Three bought units ride on top of a robot's elbow and need a common base, so that they can be fitted and wired on the bench.

Datum: the centre of four cast pads, x forward, y left. The pads lie at x ±98, y ±75, with M6 threads 12 mm deep. The roof between them is 4 mm lower.
- Sensor box, 132 × 38 mm, centred on (20, −68): two M5 screws, 118 apart along x
- Valve block, 98 × 104 mm, centred on (−8, 36): four M5 screws, 84 × 60 apart
- Conduit holder, 32 × 92 mm, centred on (92, 18): two M6 screws, 76 apart along y; the conduit pulls with up to 200 N, 50 mm above its foot

All three are screwed on from above. 400 a year.

The units weigh less than 1.5 kg together, so threads rather than bending settle the thickness. The roof leaves no room for nuts underneath, so the plate itself is tapped. At 6 mm it gives M6 six turns.

The conduit's pull is the hardest case: 200 N × 50 mm, over half the 32 mm foot, is 625 N, or about 310 N on each M6 screw. Threads in 6061-T6 carry that with ease.

The plate is 236 by 184 mm, which covers all three footprints and leaves 20 and 17 mm outside the pads' centres. Its four 7 mm fixing holes lie clear of the units, so the loaded plate can be lifted off whole. It is laser cut, tapped in a jig, deburred and painted black. Aluminium keeps the weight off the elbow.

The model, in build123d:

```python
"""Equipment plate."""

from build123d import *

def spots(place, *points):
    return [Plane(place.from_local_coords((u, v, 0)), place.x_dir, place.z_dir) for u, v in points]


def grid(place, wide, high):
    return spots(place, *sorted({(i * wide / 2, j * high / 2) for i in (-1, 1) for j in (-1, 1)}))


def several(places):
    return places if isinstance(places, list) else [places]


PITCH = {3: 0.5, 4: 0.7, 5: 0.8, 6: 1, 8: 1.25, 10: 1.5, 12: 1.75, 16: 2, 20: 2.5}
DECK_SIZE = (236, 184, 6)
DECK_HOLES = (196, 150)
HOLDER_HOLES = (0, 76)


def rods(places, d, z0, z1):
    return [Solid.make_cylinder(d / 2, z1 - z0, p.offset(z0)) for p in several(places)]


def remove(solids):
    add(solids, mode=Mode.SUBTRACT)


def note(part, kind, **sizes):
    vars(part).setdefault("features", []).append(dict(kind=kind, **sizes))


def cut(part, solids):
    vars(part).setdefault("cuts", []).extend(several(solids))


def machined(part):
    """Makes all the cuts so far in one go."""
    if "cuts" in vars(part):
        remove(vars(part).pop("cuts"))


def finished(part):
    machined(part)
    piece = part.part
    piece.features = vars(part).get("features", [])
    return piece


def plate(part, sketch, thickness):
    extrude(sketch, thickness)
    note(part, "plate", thickness=thickness, blank=part.part)


def tapped(part, places, d, depth, through=False, pitch=None, drill=None):
    pitch = pitch or PITCH[d]
    deep = drill or (depth if through else depth + 2 * pitch)
    cut(part, rods(places, d, -depth, 0.5) + ([] if through else rods(places, d - pitch, -deep, 0)))
    note(part, "hole", places=several(places), d=d - pitch, depth=deep, through=through, ream=False, tap=(d, pitch, depth))


SENSOR_BOX, VALVE_BLOCK, DECK_HOLDER = (20, -68), (-8, 36), (92, 18)
SENSOR_HOLES, VALVE_HOLES = (118, 0), (84, 60)


def make_equipment_plate():
    long, wide, thick = DECK_SIZE
    box, valves, holder = spots(Plane.XY.offset(thick), SENSOR_BOX, VALVE_BLOCK, DECK_HOLDER)
    with BuildPart() as p:
        with BuildSketch(mode=Mode.PRIVATE) as s:
            RectangleRounded(long, wide, 8)
            with GridLocations(*DECK_HOLES, 2, 2):
                Circle(3.5, mode=Mode.SUBTRACT)
        plate(p, s.sketch, thick)
        tapped(p, grid(box, *SENSOR_HOLES) + grid(valves, *VALVE_HOLES), 5, thick, through=True)
        tapped(p, grid(holder, *HOLDER_HOLES), 6, thick, through=True)
        return finished(p)


result = make_equipment_plate()
```
